The hot plate of a heat press. Heights are from the pressing face; x is to the right and y to the rear of centre.

- Transfers: up to 340 x 340 mm, at up to 200 °C, within 10 °C. Ink must not stick.
- Heat: a 1,000 W tubular element, 6.6 mm across, bent to suit. Its ends rise at x ±150, y 160.
- Hung by four M6 screws at x ±55, y ±55, through 12 mm spacers 25 mm long whose tops stand at 42 mm. The part above stays cooler.
- Load: 1.7 kN over the face.
- Cover: 387 mm square inside.
- On the back, 13 mm up: two safety devices at (0, 125) and (-120, 125), each on two M3 screws 24 mm apart; M4 lugs at (0, 85) and (118, 160).
- Insulation lies at 22 mm.
- 4,000 a year.

Even heat needs close contact between element and plate, so I cast the plate round the element in A356, in a gravity die. Six runs 60 mm apart lie 3.7 mm above the face, under a raised track.

The plate is 380 mm square, 20 mm more than the transfer on each side. Its face is 4.5 mm thick, with a 14 mm rim. Ribs 22 mm high cross in both directions through the hanging points and carry the load out to the edges. Each of the four bosses has a seat at 17 mm for its spacer. Between cold and hot, the bosses move outwards by up to 78 mm x 21.5e-6 x 180 = 0.3 mm, and the long screws bend to allow it.

Wide bosses spread heat into the safety devices' seats. The metal is poured through a fifth boss in the middle. The back is skimmed and tapped; the face is milled flat and coated with PTFE, which ink does not stick to.

The part in FreeCAD (millimetres):

```python
"""Platen."""

import math

import FreeCAD as App
import Part
from FreeCAD import Vector

SIDES = -1, 1
DRAFT = 2
PITCHES = {3: 0.5, 4: 0.7, 5: 0.8, 6: 1, 8: 1.25, 10: 1.5, 16: 2}  # ISO metric coarse
PLATEN = 380
PLATEN_R = 10
FACE_T, RIM_H, RIB_T, BOSS_D, BOSS_H = 4.5, 14, 4, 17, 22  # the platen's back
SPACER_SEAT = 12.5
SPACER_Z = 17
ELEMENT_D, ELEMENT_Z, ELEMENT_PITCH, ELEMENT_RUN, ELEMENT_BEND, TERMINAL_Z = 6.6, 7, 60, 130, 10, 35
ELEMENT_END = 2.5 * ELEMENT_PITCH, 160
SADDLE_D, SADDLES = 5, [(k * ELEMENT_PITCH - ELEMENT_END[0], y) for k in range(6) for y in (-120, 0, 100)]  # the die's pins on the element
CUTOUT_AT, FUSE_AT, SENSOR_AT, EARTH_AT, SEAT_H = (0, 125), (-120, 125), (0, 85), (118, 160), 13
CUTOUT_SCREWS = [(x + s * 12, y) for x, y in (CUTOUT_AT, FUSE_AT) for s in SIDES]
BOSS_AT = 55
BOSSES = [(s * BOSS_AT, e * BOSS_AT) for s in SIDES for e in SIDES]
Z_AXIS = Vector(0, 0, 1)


def rounded(corners):
    """A closed wire through corners, each a point and its fillet radius."""
    ends, arcs = [], []
    for i, (p, r) in enumerate(corners):
        if not r:
            ends.append((p, p))
            arcs.append(None)
            continue
        u = (corners[i - 1][0] - p).normalize()
        v = (corners[(i + 1) % len(corners)][0] - p).normalize()
        half = u.getAngle(v) / 2
        start, end = p + u * (r / math.tan(half)), p + v * (r / math.tan(half))
        middle = p + (u + v).normalize() * (r / math.sin(half) - r)
        ends.append((start, end))
        arcs.append(Part.Arc(start, middle, end).toShape())
    edges = []
    for i, arc in enumerate(arcs):
        edges.append(Part.LineSegment(ends[i - 1][1], ends[i][0]).toShape())
        if arc:
            edges.append(arc)
    return Part.Wire(edges)


def drafted_block(size, r, z, height, draft):
    """A square block, its sides leaning inwards by the draft angle."""
    inset = height * math.tan(math.radians(draft))
    sections = []
    for at, h, corner in ((z, size / 2, r), (z + height, size / 2 - inset, r - inset if r else 0)):
        square = (-h, -h), (h, -h), (h, h), (-h, h)
        sections.append(rounded([(Vector(x, y, at), corner) for x, y in square]))
    return Part.makeLoft(sections, True, True)


def mirrored(half):
    """A closed outline from its right half."""
    return half + [(Vector(-p.x, p.y, p.z), r) for p, r in reversed(half) if p.x]


def element_path(rising):
    """Six runs and five hairpins; the two ends rise at the rear."""
    (x, y), r = ELEMENT_END, ELEMENT_PITCH / 2
    rear = y - ELEMENT_BEND
    edges = []
    for k in range(6):
        at, turn = k * ELEMENT_PITCH - x, (-1) ** (k + 1) * ELEMENT_RUN
        start, end = rear if k == 0 else -turn, rear if k == 5 else turn
        edges.append(Part.LineSegment(Vector(at, start, ELEMENT_Z), Vector(at, end, ELEMENT_Z)).toShape())
        if k < 5:
            edges.append(
                Part.Arc(
                    Vector(at, turn, ELEMENT_Z),
                    Vector(at + r, turn * (1 + r / ELEMENT_RUN), ELEMENT_Z),
                    Vector(at + 2 * r, turn, ELEMENT_Z),
                ).toShape()
            )
    if rising:
        bend, top = ELEMENT_Z + ELEMENT_BEND, TERMINAL_Z - 8
        d = ELEMENT_BEND * math.sqrt(0.5)
        edges = [
            Part.LineSegment(Vector(-x, y, top), Vector(-x, y, bend)).toShape(),
            Part.Arc(Vector(-x, y, bend), Vector(-x, rear + d, bend - d), Vector(-x, rear, ELEMENT_Z)).toShape(),
            *edges,
            Part.Arc(Vector(x, rear, ELEMENT_Z), Vector(x, rear + d, bend - d), Vector(x, y, bend)).toShape(),
            Part.LineSegment(Vector(x, y, bend), Vector(x, y, top)).toShape(),
        ]
    return Part.Wire(edges)


def make_element():
    x, y = ELEMENT_END
    section = Part.Wire(Part.Circle(Vector(-x, y, TERMINAL_Z - 8), Z_AXIS, ELEMENT_D / 2).toShape())
    return element_path(True).makePipeShell([section], True, False)


def flank(width, height, crown):
    """The right half of a ridge, from the root up."""
    root = width / 2 + height * math.tan(math.radians(DRAFT))
    return [
        (Vector(root + 4, 0, FACE_T - 1), 0),
        (Vector(root, 0, FACE_T + 1.5), 3),
        (Vector(width / 2, 0, height), crown),
    ]


def ridge(width, height, crown):
    """The section of a rib on the platen's back, drafted and flared at its root."""
    return rounded(mirrored(flank(width, height, crown)))


def boss(d, height):
    half = [(Vector(0, 0, FACE_T - 1), 0)] + flank(d, height, 0) + [(Vector(0, 0, height), 0)]
    return Part.Face(rounded(half)).revolve(Vector(0, 0, 0), Z_AXIS, 360)


def make_platen_casting():
    x, y = ELEMENT_END
    inner = PLATEN - 2 * RIB_T - 1
    outside = drafted_block(PLATEN, PLATEN_R, 0, RIM_H, DRAFT)
    inside = drafted_block(inner, 6, FACE_T, RIM_H, -DRAFT)
    platen = outside.cut(inside)
    platen = platen.makeFillet(2, [e for e in platen.Edges if abs(e.CenterOfMass.z - FACE_T) < 0.1])

    # the raised track over the element
    section = ridge(ELEMENT_D + 6, ELEMENT_Z + ELEMENT_D / 2 + 3, 4).translated(Vector(-x, y - ELEMENT_BEND, 0))
    track = element_path(False).makePipeShell([section], True, False)
    platen = platen.fuse(track)

    rib = Part.Face(ridge(RIB_T, BOSS_H, 0)).extrude(Vector(0, PLATEN, 0))
    ribs = [rib.translated(Vector(s * BOSS_AT, -PLATEN / 2, 0)) for s in SIDES]
    ribs += [r.rotated(Vector(0, 0, 0), Z_AXIS, 90) for r in ribs]
    ribs = ribs[0].multiFuse(ribs[1:])
    ribs = ribs.common(drafted_block(inner + 5, 0, 0, BOSS_H, DRAFT))
    platen = platen.fuse(ribs)

    for d, height, places in (
        (BOSS_D, BOSS_H, BOSSES + [(0, 0)]),  # the metal is poured through the middle boss
        (BOSS_D + 2, BOSS_H, [(s * x, y - 3) for s in SIDES]),
        (12, SEAT_H, [SENSOR_AT, EARTH_AT]),
        (32, SEAT_H, [CUTOUT_AT, FUSE_AT]),
    ):
        for at in places:
            platen = platen.fuse(boss(d, height).translated(Vector(*at, 0)))
    platen = platen.removeSplitter()

    for at in SADDLES:
        pin = Part.makeCone(SADDLE_D / 2, SADDLE_D / 2 + 0.5, RIM_H - ELEMENT_Z, Vector(*at, ELEMENT_Z))
        platen = platen.cut(pin)
    return platen.cut(make_element())


PLATEN_TAPS = [(at, SPACER_Z, 6, 11) for at in BOSSES] + [(at, SEAT_H, 3, 7) for at in CUTOUT_SCREWS] + [(at, SEAT_H, 4, 7.5) for at in (SENSOR_AT, EARTH_AT)]

platen = make_platen_casting()
for at in BOSSES:
    platen = platen.cut(Part.makeCylinder(SPACER_SEAT / 2, BOSS_H, Vector(*at, SPACER_Z)))
for (x, y), z, d, depth in PLATEN_TAPS:
    drill = depth + 2 * PITCHES[d]
    platen = platen.cut(Part.makeCylinder(d / 2, depth, Vector(x, y, z - depth)))
    platen = platen.cut(Part.makeCylinder((d - PITCHES[d]) / 2, drill, Vector(x, y, z - drill)))

result = platen
Part.show(result)
```
